On each side of a cable reel, the raw end of a bent control panel and the 5 mm side plate beside it show at the upper front, and a cover has to hide both. In mm from the cabinet's front lower corner (back, up), the panel's outer face runs through (-25,400), (-25,442), (12,480) and (69.5,480); the next side sheet, 2 mm thick, begins at 70 back. Behind the plate, two bars end at (45,468) and (-13,414), each with an M5 thread 13 mm deep. Hands rest here while working the controls. We need 240 a year.

The visible edge is already drawn by the control panel, so the cap follows that line and closes it with a straight lower edge at 400 mm and a rear edge at 69.5 mm. That leaves a 0.5 mm joint to the next sheet. At 2 mm it is as thick as that sheet, and the side looks level.

Only its two screws load the cap, so it stays a flat plate. Black acetal is coloured through: scratches from hands and tools don't show as they would on paint. The laser cuts outline and holes together, and the corners are rounded to 2 mm for the hands.

The two M5 screws that hold the bars anyway also hold the cap, through a sleeve in each hole. Two screws 79 mm apart keep it from turning. The bars can't be clamped through bare acetal: tightened to 3.5 N·m, an M5 pulls with about 3.5 kN, which under a 9.5 mm button head makes 74 MPa, and acetal yields at about 65. It would creep and let the bars work loose, so a stainless sleeve, 8 mm outside, 5.5 mm inside and 2 mm long, is pressed into each hole, which is cut to 7.9 mm to grip it. The head bears on the sleeve's 26.5 mm² with 132 MPa, which the sleeve and the aluminium plate behind it carry without yielding, and the head's rim reaches 0.75 mm past the sleeve and holds the cap. The plate is flat and alike on both faces, so it fits either side.

The model, in build123d:

```python
"""End cap."""

from math import atan2, cos, degrees, radians, sin
from build123d import *

SLEEVE_D, SLEEVE_PRESS = 8, 0.1  # stainless sleeves, 5.5 inside, take the screws' pull past the acetal
REEL_H = 480
SKIN = 2
STRIP = [(-25, 400), (-25, 442), (12, REEL_H), (69.5, REEL_H)]
RAIL = 20
RAIL_HIGH = REEL_H - SKIN - RAIL / 2
STRIP_RAILS = [(45, RAIL_HIGH), (-13, 414)]
TOP = (Align.CENTER, Align.CENTER, Align.MAX)


def polar(r, angle, centre=(0, 0)):
    return centre[0] + r * cos(radians(angle)), centre[1] + r * sin(radians(angle))


def outline(points, plane=Plane.XY):
    """A closed outline through (u, v); a third number rounds that corner or, if negative, chamfers it."""
    corners = []
    for before, (u, v, *edge), after in zip([points[-1], *points], points, [*points[1:], points[0]]):
        if edge and edge[0] < 0:
            corners += [polar(-edge[0], degrees(atan2(p[1] - v, p[0] - u)), (u, v)) for p in (before, after)]
        else:
            corners.append((u, v))
    with BuildSketch(plane) as s:
        Polygon(*corners, align=None)
        for u, v, *edge in points:
            if edge and edge[0] > 0:
                fillet(s.vertices().sort_by_distance((u, v, 0))[0], edge[0])
    return s.sketch


def drilled(d, depth):
    Cylinder(d / 2, depth, align=TOP, mode=Mode.SUBTRACT)


sketch = outline([(*point, 2) for point in (*STRIP, (STRIP[3][0], STRIP[0][1]))])
holes = STRIP_RAILS

with BuildPart() as p:
    extrude(sketch, amount=SKIN)
    with Locations(*[(u, v, SKIN) for u, v in holes]):
        drilled(SLEEVE_D - SLEEVE_PRESS, SKIN)

result = p.part
```
